This is the fixed body of a linear motor stage, 500 a year, for dry indoor use. Measure x from mid-length, y from the centreline, z from the machine bed. The bed takes M5 screws from above at y ±35, seven a side at 130 mm pitch; the same holes take M6 from below. Places for 5 mm dowels lie at y 0, x −390, −290 and 390, the last a slot. The machine's earth strap needs an M4 thread in the +y wall at x −360, z 39.5. Two 880 mm rails, 9 mm wide, sit at z 49, y ±15.5, with M3 screws every 20 mm; the one at −y needs a side stop. Beneath them runs a motor core 30 mm wide, z 17 to 41, in resin 42 mm wide up to z 35.5, hung from a 20 mm keel. Magnet plates, 47 × 900 mm, lie at z 8, held by M4 screws from below. End plates meet x ±455 with M4 at (±36.5, 29.5) and (±30, 8) and 3 mm dowels at (±35, 44). Their bumpers, 20 mm thick at z 50, reach in to x ±431 and need 27 mm to swell in a crash. The −y side carries a 10 mm tape at z 39.5 and sensors on M3 square nuts at z 15.5. A crash loads a guide block with up to 2.7 kN.

The section is constant over 910 mm and undercut, so I extrude it in 6063-T6 and machine only the faces that locate something. From solid, over half the metal would become swarf.

The walls are 16 mm thick at the top, to take the M5 counterbores. A 7 mm shelf on each wall carries a rail, with its underside at z 42, 1 mm above the core. The haunch below meets the shelf at y 18, so the rail's centreline hangs only 2.5 mm past it. The shelves end at y ±11 and leave the keel 1 mm a side. Near the base's ends they are cut back to y ±14, which gives the bumpers 28 mm to swell in.

On the stop side a 1.2 mm shoulder touches the rail; on the other it stands 0.5 mm clear, so that rail can be adjusted. The underside is hollowed 0.5 mm between two feet, and the track screws' heads end level with the hollow. Side ribs 3 mm proud hold T-slots 3.4 mm wide for the square nuts.

The part in build123d (millimetres):

```python
"""Base."""

import math
from build123d import *

BASE_L, BASE_W, BASE_H = 910, 84, 57.5
CHANNEL_W = 52
FLOOR_Z, SEAT_DEPTH = 8, 0.5  # floor under the magnet track
WAIST_Y, WAIST_Z = 30, (12, 33)  # relief in the inner walls
SHELF_Y, SHELF_T, HAUNCH_Y = 11, 7, 18  # a shelf on each wall carries a rail above the coil unit
SHELF_END, SHELF_GAP, SHELF_R = 436, 28, 10.5  # the shelves are cut back where the bumpers swell
FOOT_Y, FOOT_RELIEF = 25, 0.5  # hollow between the two feet
RIB_Y, RIB_Z, RIB_H = 45, 15.5, 10.5  # side rib
SLOT_W, SLOT_LIP, NUT_ROOM = 3.4, 1.3, (3, 5.8)  # T-slot for DIN 562 M3 square nuts
WALL_LINES = (4.5, 29.5, 49)  # run-outs of the datum edge and of the scale seat
LINE_W, LINE_DEPTH = 0.8, 0.4
EDGE = 0.5
MOUNT_PITCH, MOUNT_COUNT, MOUNT_Y = 130, 7, 35
MOUNT_D, MOUNT_BORE = 5.2, (10, 6.5)  # for ISO 4762 M5 from above
MOUNT_THREAD = (6, 12)  # M6 from below
BASE_DOWEL_D, BASE_DOWEL_X, BASE_SLOT_X, BASE_SLOT_L = 5, (-390, -290), 390, 7  # ISO 2338 5 mm dowels in H7
BASE_EARTH, BASE_EARTH_THREAD = (-360, BASE_W / 2, 39.5), 9  # M4 terminal on the far wall for the machine's earth strap
END_SCREWS = ((36.5, 29.5), (30, 8))
M4_BORE = 8
END_DOWEL = (35, 44)
END_DOWEL_D = 3
END_DOWEL_DEPTH = 6
DOWEL_PRESS = 0.02
DECK_Z = 59
RAIL_L = 880
RAIL_W = 9
RAIL_Y = 15.5
RAIL_PITCH = 20
GUIDE_H = 10
SHOULDER_H, GUIDE_FLOAT = 1.2, 0.5
RAIL_Z = DECK_Z - GUIDE_H
POLE, TRACK_POLES, TRACK_COUNT = 10, 18, 5
TRACK_L = POLE * TRACK_POLES
TRACK_W = 47
TRACK_PLAY = 0.3
TRACK_SEAT_Z = 4.5  # the segments are screwed from below
TRACK_SCREW_X, TRACK_SCREW_Y = (-60, 10, 60), 19.5  # the middle pair is off centre, so a segment fits with its poles one way only
SIDES = (-1, 1)
UP = (Align.CENTER, Align.CENTER, Align.MIN)
DOWN = (Align.CENTER, Align.CENTER, Align.MAX)
PITCH = {3: 0.5, 4: 0.7, 6: 1, 8: 1}  # M8 is fine
CLEAR = {3: 3.4, 4: 4.5}


def row(pitch, count):
    return [(k - (count - 1) / 2) * pitch for k in range(count)]


def facing(at, normal):
    """The place of a hole's mouth or of a screw's head, with its z out of the face."""
    return Plane(at, z_dir=normal).location


def drilled(d, depth):
    """A blind hole down from z = 0, with the drill's point."""
    point = d / 2 / math.tan(math.radians(59))
    with BuildPart(mode=Mode.PRIVATE) as hole:
        with BuildSketch(Plane.XZ):
            Polygon((0, 0), (0, -depth - point), (d / 2, -depth), (d / 2, 0), align=None)
        revolve(axis=Axis.Z)
    return hole.part


def tap_drill_depth(m, depth):
    return depth + 2 * PITCH[m]


def tapped(m, depth):
    """A blind metric thread down from z = 0, over its core hole."""
    with BuildPart(mode=Mode.PRIVATE) as hole:
        Cylinder(m / 2, depth, align=DOWN)
        add(drilled(m - PITCH[m], tap_drill_depth(m, depth)))
    return hole.part


MOUNTS = [(x, s * MOUNT_Y) for s in SIDES for x in row(MOUNT_PITCH, MOUNT_COUNT)]
TRACK_X = row(TRACK_L, TRACK_COUNT)
TRACK_HOLES = [(x, s * TRACK_SCREW_Y) for s in SIDES for x in TRACK_SCREW_X]
TRACK_SCREWS = [(at + x, y) for at in TRACK_X for x, y in TRACK_HOLES]
END_HOLES = [(s * y, z) for s in SIDES for y, z in END_SCREWS]
END_DOWELS = [(s * END_DOWEL[0], END_DOWEL[1]) for s in SIDES]
RAIL_HOLES = row(RAIL_PITCH, RAIL_L // RAIL_PITCH)
RAIL_SCREWS = [(x, s * RAIL_Y) for s in SIDES for x in RAIL_HOLES]
SHOULDER_Y = {s: RAIL_Y + RAIL_W / 2 + GUIDE_FLOAT * (s > 0) for s in SIDES}
END_THREAD = 15


def base_section(stock=0.0):
    """The extrusion's outline in (y, z); stock is what it carries on the faces that are machined."""
    wall, inner, rib = BASE_W / 2, CHANNEL_W / 2, RIB_Y - BASE_W / 2
    datum, low, high = WALL_LINES
    lip, slope, floor = RIB_Y - SLOT_LIP, WAIST_Y - inner, FLOOR_Z + SEAT_DEPTH
    back, seat, shoulder = lip - NUT_ROOM[0], RAIL_Z + stock, SHOULDER_Y[-1] - stock

    def line(z, below, above):
        return [(wall + below, z - LINE_W / 2 - below), (wall - LINE_DEPTH, z), (wall + above, z + LINE_W / 2 + above)]

    t_slot = [(RIB_Y, SLOT_W / 2), (lip, SLOT_W / 2), (lip, NUT_ROOM[1] / 2), (back, NUT_ROOM[1] / 2)]
    rib_half = [(wall, RIB_H / 2 + rib), (RIB_Y, RIB_H / 2), *t_slot]
    half = [(FOOT_Y - FOOT_RELIEF, FOOT_RELIEF), (FOOT_Y + stock, -stock), (wall - EDGE - stock, -stock), (wall + stock, EDGE + stock),
            *line(datum, stock, 0),
            *[(y, RIB_Z - z) for y, z in rib_half], *[(y, RIB_Z + z) for y, z in reversed(rib_half)],
            *line(low, 0, stock), *line(high, stock, 0),
            (wall, BASE_H - EDGE), (wall - EDGE, BASE_H), (inner + EDGE, BASE_H), (inner - stock, BASE_H - EDGE - stock),
            (inner - stock, seat + SHOULDER_H), (shoulder, seat + SHOULDER_H), (shoulder, seat), (SHELF_Y, seat),
            (SHELF_Y, RAIL_Z - SHELF_T + EDGE), (SHELF_Y + EDGE, RAIL_Z - SHELF_T), (HAUNCH_Y, RAIL_Z - SHELF_T),
            (WAIST_Y, WAIST_Z[1]), (WAIST_Y, WAIST_Z[0] + slope), (inner, WAIST_Z[0]),
            (inner, floor + 1), (inner - 1, floor)]
    return half + [(-y, z) for y, z in reversed(half)]


with BuildPart() as base:
    with BuildSketch(Plane.YZ):
        Polygon(*base_section(), align=None)
    extrude(amount=BASE_L / 2, both=True)
    with Locations((0, 0, FLOOR_Z)):
        Box(BASE_L, TRACK_W + TRACK_PLAY, SEAT_DEPTH, align=UP, mode=Mode.SUBTRACT)
    with Locations((0, 0, RAIL_Z)):
        Box(BASE_L, SHOULDER_Y[1], SHOULDER_H, align=(Align.CENTER, Align.MIN, Align.MIN), mode=Mode.SUBTRACT)
    with BuildSketch(Plane.XY.offset(RAIL_Z)):
        with Locations(*[(e * (SHELF_END + SHELF_GAP), 0) for e in SIDES]):
            RectangleRounded(2 * SHELF_GAP, SHELF_GAP, SHELF_R)
        with Locations(*RAIL_SCREWS):
            Circle(3 / 2)
    extrude(amount=-SHELF_T, mode=Mode.SUBTRACT)
    with Locations(*[(x, y, BASE_H) for x, y in MOUNTS]):
        Cylinder(MOUNT_D / 2, BASE_H, align=DOWN, mode=Mode.SUBTRACT)
        Cylinder(MOUNT_BORE[0] / 2, MOUNT_BORE[1], align=DOWN, mode=Mode.SUBTRACT)
    with Locations(*MOUNTS):
        Cylinder(MOUNT_THREAD[0] / 2, MOUNT_THREAD[1], align=UP, mode=Mode.SUBTRACT)
    with Locations(*TRACK_SCREWS):
        Cylinder(CLEAR[4] / 2, FLOOR_Z, align=UP, mode=Mode.SUBTRACT)
        Cylinder(M4_BORE / 2, TRACK_SEAT_Z, align=UP, mode=Mode.SUBTRACT)
    with BuildSketch():
        with Locations(*[(x, 0) for x in BASE_DOWEL_X]):
            Circle(BASE_DOWEL_D / 2)
        with Locations((BASE_SLOT_X, 0)):
            SlotOverall(BASE_SLOT_L, BASE_DOWEL_D)
    extrude(amount=FLOOR_Z, mode=Mode.SUBTRACT)
    with Locations(*[facing((e * BASE_L / 2, y, z), (e, 0, 0)) for e in SIDES for y, z in END_HOLES]):
        add(tapped(4, END_THREAD), mode=Mode.SUBTRACT)
    with Locations(*[facing((e * BASE_L / 2, y, z), (e, 0, 0)) for e in SIDES for y, z in END_DOWELS]):
        add(drilled(END_DOWEL_D - DOWEL_PRESS, END_DOWEL_DEPTH), mode=Mode.SUBTRACT)
    with Locations(facing(BASE_EARTH, (0, 1, 0))):
        add(tapped(4, BASE_EARTH_THREAD), mode=Mode.SUBTRACT)

result = base.part
```
